A 36 mm speaker lies face down over a grille in a robot's floor, on a foam ring that must stay squeezed by 0.65 mm to seal. Design what holds it there.

Take the speaker's front face as z 0, with z pointing to its back. Its rim is 1.2 thick and flat from radius 15.3 to 18. Inside that, the basket and magnet rise to z 5.5, with solder terminals out to radius 14, from which two wires leave upward. A round wall, 36.3 inside, surrounds the speaker up to z 2. Two posts for 2.2 screws stand 24.5 either side of the centre and end at z 5.15.

The only loads are the foam's push and knocks to the robot. 30,000 a year.

The foam needs a set squeeze, not a set screw torque. The clamp is therefore a ring with a flange: the flange lands on the posts at z 5.15 while the ring presses the speaker's rim at z 1.2. The ring's depth, 3.95 mm, fixes the squeeze however hard the screws are driven.

The ring is 35.8 mm outside, to enter the round wall, and about 32 mm inside. It touches only the flat rim and leaves the basket, terminals and wires free through the open middle. Two ears, 7 mm wide, reach the posts, and the flange is 2 mm thick.

Injection moulded PC-ABS is stiff enough for the foam's small force. The mould parts under the flange, and every face draws along one axis, so no slide is needed.

CAD program (OpenSCAD, mm):

```openscad
// Speaker clamp.

$fn = 192;

WALL = 2.5;
INNER_WALL = 2;
DRAFT = 1;
PASSAGE = 2.5;  // for 2.2 thread-forming screws
FLOOR_Z = 17;
INSIDE_Z = FLOOR_Z + WALL;
SPEAKER_D = 36;
SPEAKER_RIM = 1.2;
SPEAKER_EAR = 24.5;
SPEAKER_POST = 26;
GASKET_T = 2;
GASKET_SQUEEZE = 0.65;
SPEAKER_Z = INSIDE_Z + GASKET_T - GASKET_SQUEEZE;

r = SPEAKER_D / 2 - 0.1;
top = SPEAKER_POST - SPEAKER_Z;
eps = 0.01;

// Cored hole, going down from a lead-in at the mouth.
module hole(mouth, end, d, lead = 0.3) {
    rotate_extrude()
        polygon([
            [0, mouth + eps],
            [d / 2 + lead, mouth + eps],
            [d / 2 + lead, mouth],
            [d / 2, mouth - lead],
            [d / 2, end - eps],
            [0, end - eps]
        ]);
}

module plate() {
    translate([0, 0, top])
        linear_extrude(INNER_WALL) {
            circle(r + 1.5);
            hull()
                for (y = [-SPEAKER_EAR, SPEAKER_EAR])
                    translate([0, y]) circle(d = 7);
        }
}

module rim() {
    rotate_extrude()
        polygon([
            [0, SPEAKER_RIM],
            [r - 0.4, SPEAKER_RIM],
            [r - 0.1, SPEAKER_RIM + 0.3],
            [r, top],
            [r, top + eps],
            [0, top + eps]
        ]);
}

difference() {
    union() {
        plate();
        rim();
    }

    // Drafted opening, wider toward the top.
    cylinder(h = top + 3, r1 = r - 1.9, r2 = r - 1.9 + (top + 3) * tan(DRAFT));

    for (y = [-SPEAKER_EAR, SPEAKER_EAR])
        translate([0, y, 0]) hole(top + INNER_WALL, top, PASSAGE);
}
```
